Two fibre ends are centred on each other by a slotted ceramic sleeve. This part shuts that sleeve in and guides the plug's ferrule into it.

Requirements, in mm from the fixed fibre's face, with the plug's side negative:
- the ceramic sleeve is 1.62 outside and 5 long, lies from -3 to 2, and must stay free to open and float;
- at 2.0 a steel collar of 2.6 diameter closes the rear end;
- the part is held by a press fit in a steel socket, 2.9 H7, from 0 to 2.0;
- it passes through a 3.1 hole in the case wall and stands in the plug's port;
- the ferrule is 1.25 in diameter and arrives slightly off centre;
- 100,000 a year, 0 to 70 °C.

The fit in the socket decides the process: turned from 304 stainless bar, then ground on the outside to 2.92. Against an H7 socket with an s6 shaft, that is 0.004 to 0.02 tight.

The bore is 1.8, so the 1.62 sleeve has 0.09 all round to open and find the ferrules' common axis. The wall is 0.56.

The part is 6 long, 2 in the socket and 4 outside. A 0.6 lip closes the front. Its 1.4 mouth passes the ferrule but not the sleeve, and the sleeve keeps 0.4 of end play. A 90° countersink, 1.8 across, catches a ferrule that comes in off centre.

The outside of the nose has a 0.3 chamfer, and the press-in end has 0.1 to start it straight.

CAD program (CadQuery, mm):

```python
"""Sleeve case."""

import cadquery as cq

CHAMFER = 0.1
CASE_D, CASE_OUT, CASE_IN, CASE_BORE, CASE_LIP, CASE_NOSE = 2.9, 4, 2, 1.8, 0.6, 0.3
CASE_PRESS = 0.02
MOUTH_D = 1.4
LEAD_D = 1.8

case = (
    cq.Workplane("XY", origin=(0, 0, -CASE_OUT))
    .circle((CASE_D + CASE_PRESS) / 2)
    .extrude(CASE_OUT + CASE_IN)
    .faces("<Z").edges().chamfer(CASE_NOSE)
    .faces(">Z").edges().chamfer(CHAMFER)
    .faces("<Z").workplane().cskHole(MOUTH_D, LEAD_D, 90)
    .faces(">Z").workplane().hole(CASE_BORE, CASE_OUT + CASE_IN - CASE_LIP)
)

result = case
```
